- Guides the locking bolt of a prosthetic elbow and ties together the two side bars that carry the forearm.
- All positions are from the elbow axle, toward the hand unless stated.
- Side bars: inner faces 60.4 mm apart. In each, 48 mm out, are a 4 mm dowel 4.5 mm to the rear of the axle line and an M4 screw 4.5 mm to the front.
- Bolt: 9.96 mm diameter, 16 mm long, on a line 6 mm to the rear. Locked, its body starts 37.2 mm out; it draws back 4.5 mm against a 9 mm spring. A 6 mm rod runs on from it to a hand slide about 105 mm out.
- Side load on the bolt: 1,070 N, 30 mm out.
- At full bend, a 12 mm screw head lies at the middle, up to 46 mm out and from about 2.5 mm in front of the axle line. Two 2 mm cords pass there too.
- Two 2.2 mm sensor leads must slide through, in an 8 mm bush 12.5 mm to one side and 4.5 mm to the rear.
- 200 a year; sweat and dust.

I need a stiff beam with one accurate bore. That means milled 6061-T6, anodised, worked from its elbow side and its hand side, with the bars' holes made in a jig.

The beam starts 40 mm from the axle and is 16 mm deep. Its ends are 18 mm high so that dowel and screw can sit 9 mm apart and share the lock's moment. Between them the beam is cranked 6 mm to the rear, following the bolt's line and leaving the front free for the screw head and the cords.

The bolt's bore is 10 mm and 26 mm deep, holding the spring behind the bolt. Locked, 13.2 mm of the bolt is still inside, against a load that acts 10 mm in front of the mouth. From there a 6.1 mm bore guides the rod through a 13.4 mm boss that ends 46 mm from the mouth, so the rod is steadied nearer the slide. The leads get their own 8 mm hole beside the bolt, away from anything that could close on them.

The model, in CadQuery:

```python
"""Lock block. The origin is on the elbow axle, midway between the side bars; -x points to the hand, +z to the front, y along the axle."""

import cadquery as cq

TAP = {1.6: (0.35, 1.25), 2: (0.4, 1.6), 2.5: (0.45, 2.05), 3: (0.5, 2.5), 4: (0.7, 3.3), 5: (0.8, 4.2), 6: (1, 5)}  # ISO coarse: pitch, tap drill
PIN_GRIP = 0.02  # dowels are m6, and are pressed into holes from an undersize reamer
LOCK_DROP = 6
AXLE_L = 60.4
BAR_W = 18
BAR_DOWEL = 4
BLOCK_FACE, BLOCK_BEAM, BLOCK_L, BLOCK_BOSS, BLOCK_PIN_Z = 40, 16, 46, 14, 4.5
BLOCK_CRANK, LEAD_GUIDE, LEAD_WAY = 15, (-12.5, -4.5), 8  # the leads slide through a plastic bush in the block, so it can't close on them
BOLT_BORE = 10
BOLT_ROOM = 26
ROD_D = 6


def turned(at, *profile):
    """A solid about the y direction through at, from its half section, (radius, y)."""
    return cq.Workplane("XY", origin=at).polyline(profile).close().revolve(360, (0, 0), (0, 1))


def dowel_hole(d, depth, at):
    """A hole down from the +y side, ending in a drill's cone."""
    r = d / 2
    return turned(at, (0, 0), (r, 0), (r, -depth), (0, -depth - 0.6 * r))


def tap_drill_depth(d, depth):
    return round(depth + 2 * TAP[d][0], 1)


def tapped(d, depth, at):
    """A blind tapped hole with the rest of its tap drill, down from the +y side."""
    r, core, end = d / 2, TAP[d][1] / 2, tap_drill_depth(d, depth)
    return turned(at, (0, 0), (r, 0), (r, -depth), (core, -depth), (core, -end), (0, -end - 0.6 * core))


BLOCK_PIN_X = -BLOCK_FACE - BLOCK_BEAM / 2
BLOCK_SCREW_DEEP, BLOCK_DOWEL_DEEP = 13.5, 9


def block_outline():
    """Seen along the arm: a beam between the side bars, cranked to the rear with the bolt, so that it passes cords and screw head at full bend."""
    top, low = BLOCK_BOSS / 2 - LOCK_DROP, -BLOCK_BOSS / 2 - LOCK_DROP
    half = [(BLOCK_CRANK + top - BAR_W / 2, top), (BLOCK_CRANK, BAR_W / 2), (AXLE_L / 2, BAR_W / 2), (AXLE_L / 2, -BAR_W / 2), (BLOCK_CRANK - low - BAR_W / 2, -BAR_W / 2), (BLOCK_CRANK, low)]
    return half + [(-y, z) for y, z in half[::-1]]


face = cq.Workplane("YZ", origin=(-BLOCK_FACE, 0, 0))

block = (
    face.polyline(block_outline()).close().extrude(-BLOCK_BEAM)
    .edges("|X").filter(lambda e: abs(e.Center().y) < AXLE_L / 2 - 1).fillet(5.5)
)

# guides the rod close to the slide's pin
boss = cq.Workplane("YZ", origin=(-BLOCK_FACE, 0, -LOCK_DROP)).circle((BLOCK_BOSS - 0.6) / 2).extrude(-BLOCK_L)
block = block.union(boss)

block = (
    block.copyWorkplane(cq.Workplane("YZ", origin=(-BLOCK_FACE, 0, 0)))
    .pushPoints([LEAD_GUIDE]).cskHole(LEAD_WAY, LEAD_WAY + 1, 90, BLOCK_BEAM)
    .pushPoints([(0, -LOCK_DROP)]).cskHole(BOLT_BORE, BOLT_BORE + 0.8, 90, BOLT_ROOM)
    .pushPoints([(0, -LOCK_DROP)]).hole(ROD_D + 0.1, BLOCK_L)
)

screw = tapped(4, BLOCK_SCREW_DEEP, (BLOCK_PIN_X, AXLE_L / 2, BLOCK_PIN_Z))
dowel = dowel_hole(BAR_DOWEL - PIN_GRIP, BLOCK_DOWEL_DEEP, (BLOCK_PIN_X, AXLE_L / 2, -BLOCK_PIN_Z))
for tool in (screw, dowel):
    block = block.cut(tool).cut(tool.mirror("XZ"))

result = block
```
